A servo in a foam drone's wing moves the elevon by a pushrod above the skin. This lever stands on the elevon and takes the rod's rear end.

Measured from the hinge line, in the plane of the lever:
- The ball stud's axis is 24 mm aft and 18 mm above, parallel to the hinge. The stud has an M2 shank, 6 mm long with its 1.6 mm nut, and a 4 mm collar.
- The elevon's skin is foam. At 32 mm aft it lies about 0.6 mm below the hinge line, and it falls aft at about 5°.
- The elevon ends about 80 mm aft.
- The servo pulls or pushes with 12 N, 22 N at its peak. The rod runs about 16° askew to the lever's plane, which adds up to 6 N sideways.
- Throw: 20° up and down.
- Sun, damp and the odd knock. One for each wing, so 600 a year.

Foam can't hold a narrow foot. The peak of 22 N acts about 18 mm above the skin and tips the lever with 0.4 N·m. A base 34 mm long turns that into about 12 N at its ends, and up to 37 mm of width keeps the lever from rocking sideways: the slanting rod's 6 N tips it that way with 0.11 N·m, or about 3 N at the base's sides. The base is 2 mm thick, follows the 5° slope, and is let 0.6 mm into the skin and glued.

The blade is 3 mm thick, so stud and nut fit with thread to spare. It leans forward from the middle of the base to put the 2.2 mm hole exactly at 24 and 18 mm. A wide root and a rounded tip keep stress and snags low. The 6 N sideways bends the root with about 5 MPa, a tenth of what PA12 bears.

Base and blade meet squarely, so a plain two-part mould, parted along the middle of the blade, could make the lever, hole and all. But 600 a year would be slow to repay a mould. Printing in nylon powder needs none and makes base and blade as one piece, and PA12 is tough enough for knocks. The lever is symmetric, so both wings take the same one.

CAD program (build123d, mm):

```python
"""Horn."""

import math
from build123d import *

DIHEDRAL = 1.5
CHORDS = (0, 0, 0.22, 0.55, 0.86, 1)
BODY_ROWS = [
    (0, 697, 0, 32, 42, 90, 61, 46, 68, 106, 60, 43),
    (14, 694, 0, 29, 42, 88, 60, 45, 67, 104, 59, 41),
    (25, 688, 0, 21, 41, 85, 60, 45, 66, 101, 59, 41),
    (34, 679, 2, 7, 40, 81, 60, 44, 64, 97, 59, 39),
    (45, 668, 20, 4.5, 39, 77, 57, 34, 60, 90, 56, 28),
    (58, 648, 45, 2.5, 37, 71, 50, 22, 52, 80, 47, 17),
    (72, 616, 66, 2, 31, 64, 39, 14, 36, 66, 34, 11),
    (88, 581, 84, 2, 23, 57, 28, 10, 22, 50, 22, 9),
    (108, 553, 99, 2, 19, 49, 21, 7, 16, 36, 17, 9),
    (131, 534, 108, 2, 18, 43, 17, 5, 14, 29, 16, 10),
    (155, 517, 111, 2, 18, 40, 16, 4, 14, 26, 16, 11),
    (177, 503, 110, 2, 18, 39, 16, 4, 14, 25, 16, 11)]
ROOT_ROW, TIP_ROW = BODY_ROWS[-1], (656, 200, -14, 1.6, 13, 26, 4, 2, 7, 11, 14, 8)
ROOT_X = ROOT_ROW[0]
HINGE_IN = (286, 162)
HINGE_OUT = (528, 107)
HINGE_SINK = 2.5
HORN_PIN = (100, -24, 18)
PUSHROD_D = 2
HORN_HALF = 1.5
HORN_BASE = [(5, -20, 4), (16, -8, 8), (19, 14, 3)]
Z = Vector(0, 0, 1)
CUT = Mode.SUBTRACT


def outline(points, r=0):
    """A face through corners (u, v) or (u, v, radius); r rounds those that name no radius."""
    if sum(a[0] * b[1] - b[0] * a[1] for a, b in zip(points, [*points[1:], points[0]])) < 0:
        points = points[::-1]
    face = Face(Wire.make_polygon([p[:2] for p in points]))
    for p in points:
        if radius := p[2] if len(p) > 2 else r:
            face = face.fillet_2d(radius, [face.vertices().sort_by_distance((*p[:2], 0))[0]])
    return face


def both_sides(half):
    return outline([*half, *((-p[0], *p[1:]) for p in half[::-1])])


def prism(face, z0, z1, draft=0):
    start, way = face.moved(Pos(0, 0, z0)), Z * (z1 - z0)
    return Solid.extrude_taper(start if z1 > z0 else -start, way, draft) if draft else Solid.extrude(start, way)


def solve(f, low, high):
    for _ in range(45):
        middle = (low + high) / 2
        low, high = (middle, high) if f(middle) * f(low) > 0 else (low, middle)
    return low


def spot(place, x=0, y=0, z=0):
    return (place * Pos(x, y, z)).position


def way(place, x, y, z):
    return (spot(place, x, y, z) - spot(place)).normalized()


def poles(row, side):
    """Control points (y, z) of a station's upper or lower curve."""
    _, lead, trail, edge = row[:4]
    return [(lead - f * (lead - trail), side * h) for f, h in zip(CHORDS, (0, *(row[4:8] if side > 0 else row[8:12]), edge))]


def rise(x):
    return max(x - ROOT_X, 0) * math.tan(math.radians(DIHEDRAL))


def skin_z(x, y, side=1):
    """Height of the upper or lower skin."""
    rows = [*BODY_ROWS, TIP_ROW]
    a, b = next(pair for pair in zip(rows, rows[1:]) if x <= pair[1][0])
    points = poles([u + (v - u) * (x - a[0]) / (b[0] - a[0]) for u, v in zip(a, b)], side)
    along = lambda t, i: sum(math.comb(5, k) * t ** k * (1 - t) ** (5 - k) * p[i] for k, p in enumerate(points))
    return along(solve(lambda t: along(t, 0) - y, 0, 1), 1) + rise(x)


def on_skin(x, y, sink=0):
    """A place tangent to the upper skin, with its y forward."""
    dx = (skin_z(x + 1, y) - skin_z(x - 1, y)) / 2 if x else 0
    dy = (skin_z(x, y + 1) - skin_z(x, y - 1)) / 2
    return Plane((x, y, skin_z(x, y)), x_dir=(1, 0, dx), z_dir=(-dx, -dy, 1)).location * Pos(0, 0, -sink)


HINGE_ENDS = [Vector(x, y, skin_z(x, y) - HINGE_SINK) for x, y in (HINGE_IN, HINGE_OUT)]
HINGE_WAY = (HINGE_ENDS[1] - HINGE_ENDS[0]).normalized()
HINGE = Plane(HINGE_ENDS[0], x_dir=HINGE_WAY, z_dir=Z - HINGE_WAY * HINGE_WAY.Z).location
HORN = on_skin(*tuple(spot(HINGE, HORN_PIN[0], HORN_PIN[1] - 8))[:2], 0.6)
HORN_SLOPE = math.degrees(math.asin(way(HINGE.inverse() * HORN, 0, 1, 0).Z))
HORN_FOOT = Pos(0, *tuple(spot(HINGE.inverse() * HORN))[1:]) * Rot(HORN_SLOPE, 0, 0)

_, y, z = HORN_PIN
foot = lambda dy: tuple(spot(HORN_FOOT, 0, dy, 1))[1:]
with BuildPart() as horn:
    add(prism(both_sides(HORN_BASE), 0, 2).moved(HORN_FOOT))
    with BuildSketch(Plane.YZ):
        add(outline([foot(-14), foot(13.5), (y + 3.5, z + 3.5, 3), (y - 3.5, z + 3.5, 3), (y - 9, 2, 8)]))
        with Locations((y, z)):
            Circle(PUSHROD_D / 2 + 0.1, mode=CUT)
    extrude(amount=HORN_HALF, both=True)

result = horn.part
```
